- Joins the saddle plate of a 12 t vehicle stand to its lifting screw.
- Datum: the boss's lower face, on the axis; mm, z up.
- Screw: plain end, 31.96 across, enters 15 and carries the load on its end face. A 5 × 45 spring pin crosses at z 6.
- Plate: 111 × 73, underside at z 18.4, 15.9 thick, joined for life. It has a recess underneath, 44 across and 6 deep, and a 20 hole through it, countersunk to 26 on top.
- When lowered, the boss stops on a flat nut 85 across.
- Load: 118 kN, centred on the plate or shared by its two ends, 50 either side of the axis.
- Yearly need: 3,000.

Load on the plate's ends tries to fold it over the boss. A flange 65 mm across shortens the overhang to 17.4 mm and holds the plate at 335 MPa. On the plain 48 mm body it would reach about 500 MPa, above the 355 MPa yield of S355.

The socket's floor is sheared by the screw's end. A 6 mm step, 43.7 mm across, fills the plate's recess and makes the floor 9.4 mm thick, for 125 MPa. Without the step only 3.4 mm would be left, and it would yield.

The boss is S355, turned from bar, because it is welded to the plate. The flange's 6 mm rim gives the fillet its height. A 19.8 mm spigot runs up through the plate, and its 5 mm bevel forms a groove with the countersink for a second weld, filled flush. The 32 mm socket has a close bore, so the screw's end can hardly rock.

CAD program (CadQuery, mm):

```python
"""Saddle boss."""

import cadquery as cq

HEIGHT = 730
STROKE = 275
EDGE = 1
BEARING_H = 16
HEAD_Z = 303
COLLAR_H = 40
CUP_H = 29
HEAD_H = COLLAR_H + CUP_H
CUP_DEPTH = 15
CUP_FLOOR = HEAD_H - CUP_DEPTH
NUT_H = 35
NUT_Z = HEAD_Z + CUP_FLOOR + BEARING_H
SADDLE_T = 15.875
LIP_H = 12.7
SADDLE_Z = HEIGHT - LIP_H - SADDLE_T
BOSS_D, BOSS_Z = 48, NUT_Z + NUT_H + STROKE
BOSS_H = SADDLE_Z - BOSS_Z
BOSS_BORE, BOSS_DEPTH = 32, 15
FLANGE_D, FLANGE_RIM, FLANGE_H = 65, 6, 8  # backs the plate when the load lies on its two ends
PLUG_HOLE = 20
SPIGOT_D, SPIGOT_BEVEL = PLUG_HOLE - 0.2, 5  # the bevel lies under the ring weld
RECESS_D, STEP_H = 44, 6  # a step on the boss thickens the socket's floor, and sits in a recess under the plate
STEP_D = RECESS_D - 0.3
PIN_D = 5
PIN_Z = 6
PIN_ANGLE = -45

flange = (
    cq.Workplane("XZ")
    .polyline([
        (0, BOSS_H - FLANGE_H),
        (BOSS_D / 2, BOSS_H - FLANGE_H),
        (FLANGE_D / 2, BOSS_H - FLANGE_RIM),
        (FLANGE_D / 2, BOSS_H),
        (0, BOSS_H),
    ])
    .close()
    .revolve(360, (0, 0), (0, 1))
)

pin_hole = (
    cq.Workplane("YZ", origin=(0, 0, PIN_Z))
    .circle(PIN_D / 2)
    .extrude(FLANGE_D / 2, both=True)
    .rotate((0, 0, 0), (0, 0, 1), PIN_ANGLE)
)

result = (
    cq.Workplane("XY")
    .circle(BOSS_D / 2)
    .extrude(BOSS_H)
    .union(flange)
    .faces(">Z").workplane()
    .circle(STEP_D / 2)
    .extrude(STEP_H)
    .faces(">Z").edges().chamfer(EDGE)
    .faces(">Z").workplane()
    .circle(SPIGOT_D / 2)
    .extrude(SADDLE_T - STEP_H)
    .faces(">Z").edges().chamfer(SPIGOT_BEVEL)
    .faces("<Z").workplane()
    .hole(BOSS_BORE, BOSS_DEPTH)
    .faces("<Z").edges().chamfer(EDGE)
    .cut(pin_hole)
)
```
